Just under a vacuum pump's spinning rotor, this cover keeps the upper bearing in its mount and the motor's loose leads away from the rotor, 1,000 times a year. Measured from the mount's top face, which is 60 mm across with three M3 screws on a 51 mm circle, the bearing's 26 mm outer ring ends at −0.05 mm, a 20 mm steel cup turns through the middle at 56,000 rpm, and the rotor's lowest disc spins at +7.9 mm inside a 123 mm wall. The leads lie in a ring-shaped trough, open from 62 to 100 mm diameter at −3 mm, into which all the pumped gas must still flow on its way to a 10 mm outlet; a pressure burst can lift rotor and bearing with 113 N.

Two jobs meet in one flat ring, 3 mm thick and 106 mm across, turned from 6061-T6. A separate guard for the leads would need its own screws so close to the rotor.

The 21 mm hole clears the turning cup by 0.5 mm and still overlaps the bearing's outer ring. That ring has 0.05 mm of play in normal running; in a burst it comes up against the cover, which stops the rotor. The 113 N is 38 N for each of the three screws.

The rim reaches 3 mm past the trough's edge, so no lead can rise straight into the disc. Gas goes round it through the 8.5 mm left to the wall, then under it through the 3 mm slot above the trough. That slot is about 2π × 50 × 3 = 940 mm², twelve times the outlet's area. A lead about 1.3 mm thick could still slip out sideways through it, so a bead of epoxy also clips the bundle to the trough's floor.

Countersunk holes keep the screw heads flush, and 4.9 mm remains to the disc.

The part in CadQuery (millimetres):

```python
"""Upper bearing cover."""

import cadquery as cq

CLEAR = {3: 3.4, 4: 4.5, 6: 6.6}
LIP_R = 10.5
COVER_T, COVER_SCREW_R, COVER_SCREWS, COVER_SCREW_AT, SINK_D = 3, 25.5, 3, 60, 6.8
ROOF_R = 53  # the upper cover roofs the collector, and keeps the leads from the rotor

result = (
    cq.Workplane("XY")
    .circle(ROOF_R)
    .circle(LIP_R)
    .extrude(COVER_T)
    .copyWorkplane(cq.Workplane("XY", origin=(0, 0, COVER_T)))
    .polarArray(COVER_SCREW_R, COVER_SCREW_AT, 360, COVER_SCREWS)
    .cskHole(CLEAR[3], SINK_D, 90)
)
```
